A soccer robot's ball-holding frame tilts back by 5° to soften a pass. This is its left side. Datum: (y, z) with y rearwards from the robot's centre and z up from the carpet; the inner face is at x 40.
- Tilts on a fixed 3 mm pin at (−70, 16). A fixed 2 mm pin at (−48.5, 16) is to end the travel both ways.
- The foot holding both pins starts at x 43.7 and reaches up to z 20; the robot's floor is at z 10.
- Bar bearing, 9 x 4 mm, at (−69, 37), fitted from inside; the 4 mm shaft runs through to x 45.2.
- A swinging blade hangs on a 3 mm pin, held here at (−64, 24).
- A cross plate butts on the inner face from y −50 to −45, with M2.5 threads at z 40 and 56.5.
- Loads: 125 N rearwards at the bearing, about 400 N at the blade's pin.
- Twelve a year.

Every feature is square to one flat plate, so it is milled from both sides, with the pin holes made in a jig. The blade's pin presses on its hole with 400/(3 × 4.7) = 28 MPa on average, and with several times that at the inner edge, since the blade hangs beside the plate. 7075-T6 bears this.

The plate is 5 mm thick. That holds the 4 mm bearing and leaves a 1 mm lip, with a 7.5 hole for the shaft.

Beside the foot, 1.5 mm is milled off the outside, leaving a gap of 0.2. The top of this rebate climbs from z 20.3 to 22.8 towards the rear, because the rear sinks as the frame tilts. The heel starts at 12.5 for the same reason, and still clears the floor by 0.3.

The stop is a 3.9 mm hole round the 2 mm pin. Its 1.9 mm of play, 21.5 from the pivot, gives the 5°.

A 2 mm hole near the front edge stays empty.

The model, in CadQuery:

```python
"""Left side plate, drawn in the robot's (y, z). Z = 0 is the inner face, at the robot's x 40, and Z runs outward."""

import math
import cadquery as cq

CLEAR = {2: 2.2, 2.5: 2.7, 3: 3.2, 4: 4.3}
DECK_T = 3
BASE_Z = 7
FLOOR = BASE_Z + DECK_T  # the face that everything in the chassis stands on
SIDE_T = 5
SIDE_FRONT = -76.5
SIDE_BACK = -45
SIDE_TOP = 60.5
SIDE_HEEL = 12.5
SIDE_CORNER = 10
TILT_AT = (-70, 16)
TILT_PIN_D = 3
TOE_R = 5.5
REBATE, REBATE_FRONT, REBATE_BACK = 1.5, 20.3, 22.8  # the foot blocks lie in a rebate of the side plates
TILT_STOP, TILT_STOP_D, STOP_PIN_D = (-48.5, 16), 3.9, 2
BAR_AT = (-69, 37)
BAR_BEARING = (4, 9, 4)
BAR_HOLE_D = 7.5
BEAM_HOLE, BEAM_HOLE_D = (-74.3, 24), 2
BACK_T = 5
BACK_SCREWS = (40, 56.5)
BACK_M = 2.5
CHIP_AT = (-64, 24)
CHIP_PIN_D = 3


def polar(r, angle, about=(0, 0)):
    return (about[0] + r * math.cos(math.radians(angle)), about[1] + r * math.sin(math.radians(angle)))


def bearing_to(a, b):
    return math.degrees(math.atan2(b[1] - a[1], b[0] - a[0]))


BACK_Y = SIDE_BACK - BACK_T / 2
TILT_STOP_HOLE = (TILT_STOP[0], TILT_STOP[1] + (TILT_STOP_D - STOP_PIN_D) / 2)
TIGHT = 0.02  # holes for dowels are reamed so much under


def side_plate():
    centre, heel = (SIDE_FRONT + TOE_R, TILT_AT[1]), (SIDE_BACK, SIDE_HEEL)
    toe = polar(TOE_R, bearing_to(centre, heel) - math.degrees(math.acos(TOE_R / math.dist(centre, heel))), centre)
    return (
        cq.Workplane("XY")
        .moveTo(*heel)
        .lineTo(SIDE_BACK, SIDE_TOP)
        .lineTo(SIDE_FRONT + SIDE_CORNER, SIDE_TOP)
        .tangentArcPoint((SIDE_FRONT, SIDE_TOP - SIDE_CORNER), relative=False)
        .lineTo(SIDE_FRONT, TILT_AT[1])
        .tangentArcPoint(toe, relative=False)
        .close()
        .extrude(SIDE_T)
    )


REBATE_OUTLINE = [(SIDE_FRONT, FLOOR), (SIDE_BACK, FLOOR), (SIDE_BACK, REBATE_BACK), (SIDE_FRONT, REBATE_FRONT)]
TILT_HOLE_D = TILT_PIN_D + 0.03
BAR_SEAT_D = BAR_BEARING[1] + 0.01  # H7: the side plates slide off the bar

part = side_plate()
part = part.cut(cq.Workplane("XY", origin=(0, 0, SIDE_T - REBATE)).polyline(REBATE_OUTLINE).close().extrude(REBATE))

holes = [(BAR_AT, BAR_HOLE_D), (TILT_AT, TILT_HOLE_D), (TILT_STOP_HOLE, TILT_STOP_D), (BEAM_HOLE, BEAM_HOLE_D), (CHIP_AT, CHIP_PIN_D - TIGHT)]
holes += [((BACK_Y, z), CLEAR[BACK_M]) for z in BACK_SCREWS]
for place, d in holes:
    part = part.cut(cq.Workplane("XY").moveTo(*place).circle(d / 2).extrude(SIDE_T))

part = part.cut(cq.Workplane("XY").moveTo(*BAR_AT).circle(BAR_SEAT_D / 2).extrude(BAR_BEARING[2]))

result = part
```
